- Holds the fixed pin on which a pair of wheels rocks, inside the folded sheet pan of a delivery robot.
- Datum: the pin's axis where it meets the inner face of the pan's side wall.
- Pin: 20 mm f7, with a 25 mm collar that bears on the block through a 26 mm hole in the wall. An M8 screw and washer draw it in from the far end.
- Pan floor 53.5 below the axis, deck 31.0 above it. The sheets are 3 mm, and the corner of floor and wall has an inner radius of 4.
- Load: 3.6 kN upward in a drop, at the tyres, 128 mm outside the wall.
- Room: a battery guide on the floor 45 mm in from the wall; cable sockets leave 40 mm ahead of the axis and 40 behind.
- Dry inside. 600 a year, the same piece on both sides.

The load hangs 128 mm outside a 3 mm wall, which would simply fold. So the block fills the pan's whole height, 84.5 mm, and is screwed to floor and deck as well as to the wall. The moment of 461 N m becomes a push and a pull of 5.5 kN in the planes of those two sheets, shared by four M6 screws each. Four more hold it to the wall.

It is 40 mm deep. Over that length the pin presses on the bore with about 105 MPa at its edge. At 20 mm it would be about 380, and 6061-T6 yields at 276.

I mill it from bar, 54 mm wide, and anodise it. The bore has a 0.8 mm lead-in for the pin. A 5 mm chamfer runs along the lower edge, at the pan's bend. The bend only ends 4 mm from the corner, so both edges of a 3 mm chamfer would run 0.12 mm into it, and the block couldn't lie flat on floor and wall together. The screw pattern is the same ahead of the axis and behind, so one piece serves both sides.

The part in build123d (millimetres):

```python
"""Pivot block. Along z on the pivot, with y up and the face that bears on the pan at z = 0. It is screwed to floor and deck, which take the wheels' overhang as pull and push in their planes."""

import math
from build123d import *

PITCH = {3: 0.5, 4: 0.7, 5: 0.8, 6: 1, 8: 1.25, 12: 1.75}
WALL = 3.5
BELLY_Z = (112, 198.5)
PIVOT_Z = 172
PIN_D = 20
BLOCK, BLOCK_EDGE, BLOCK_SCREWS, BLOCK_END_SCREWS = (40, 54), 5, [(y, z) for y in (-19, 19) for z in (-27, 5)], [(x, y) for x in (-31, -13) for y in (-17, 17)]
SHEET = 3.04
PAN_Z = BELLY_Z[0] + WALL
FLANGE_Z = 200
FLOOR_Z, DECK_Z = PAN_Z + SHEET, FLANGE_Z + SHEET


def tan(angle):
    return math.tan(math.radians(angle))


def outline(*corners):
    """A polygon whose corners (x, y) or (x, y, radius) are rounded where they name a radius."""
    with BuildSketch() as shape:
        turning = sum(a[0] * b[1] - a[1] * b[0] for a, b in zip(corners, corners[1:] + corners[:1]))
        Polygon(*[c[:2] for c in (corners if turning > 0 else corners[::-1])], align=None)
        for x, y, radius in (c for c in corners if len(c) == 3):
            fillet(shape.vertices().sort_by_distance((x, y, 0))[0], radius)
    return shape.sketch


def paired(*corners):
    """An outline that is the same to both sides of x = 0, from the corners of one side."""
    return outline(*corners, *[(-c[0], *c[1:]) for c in reversed(corners)])


def prism(shape, plane, depth):
    """A sketch laid on a plane and extruded along its normal."""
    return Solid.extrude((plane * shape).face(), plane.z_dir * depth)


def tapped(point, way, size, depth, drilled=None):
    """A blind tapped hole as a cutter: the thread at its major diameter, and the core hole three pitches deeper."""
    core, end = round(size - PITCH[size] + 0.01, 1) / 2, drilled or depth + 3 * PITCH[size]
    with BuildPart() as hole:
        with BuildSketch(Plane.XZ):
            add(outline((0, 0), (size / 2, 0), (size / 2, depth), (core, depth), (core, end), (0, end + core / tan(59))))
        revolve()
    return Plane(point, z_dir=way) * hole.part


def turned(*corners):
    """A solid of revolution about z, from the corners (radius, z) of its section."""
    with BuildPart() as solid:
        with BuildSketch(Plane.XZ):
            add(outline(*corners))
        revolve()
    return solid.part


def lead_in(diameter, z, way, size=0.5):
    """The chamfer at a bore's mouth, as a cutter."""
    return turned((0, z), (diameter / 2 + size, z), (diameter / 2, z + way * size), (0, z + way * size))


BLOCK_TAP, BLOCK_LOW, BLOCK_HIGH = 12, FLOOR_Z - PIVOT_Z, DECK_Z - PIVOT_Z


def block_shape():
    return paired((BLOCK[1] / 2, BLOCK_LOW, 2), (BLOCK[1] / 2, BLOCK_HIGH, 2))


with BuildPart() as block:
    with BuildSketch():
        add(block_shape())
        Circle(PIN_D / 2, mode=Mode.SUBTRACT)
    extrude(amount=-BLOCK[0])
    add(lead_in(PIN_D, 0, -1, 0.8), mode=Mode.SUBTRACT)
    add(prism(outline((BLOCK_LOW, 0), (BLOCK_LOW + BLOCK_EDGE, 0), (BLOCK_LOW, -BLOCK_EDGE)), Plane.YZ.offset(-BLOCK[1] / 2), BLOCK[1]), mode=Mode.SUBTRACT)  # clear of the pan's bend, whose inner radius is 4
    add([tapped((x, y, 0), (0, 0, -1), 6, BLOCK_TAP) for x, y in BLOCK_SCREWS], mode=Mode.SUBTRACT)
    add([tapped((x, y, z), (0, way, 0), 6, BLOCK_TAP) for y, way in ((BLOCK_LOW, 1), (BLOCK_HIGH, -1)) for z, x in BLOCK_END_SCREWS], mode=Mode.SUBTRACT)

result = block.part
```
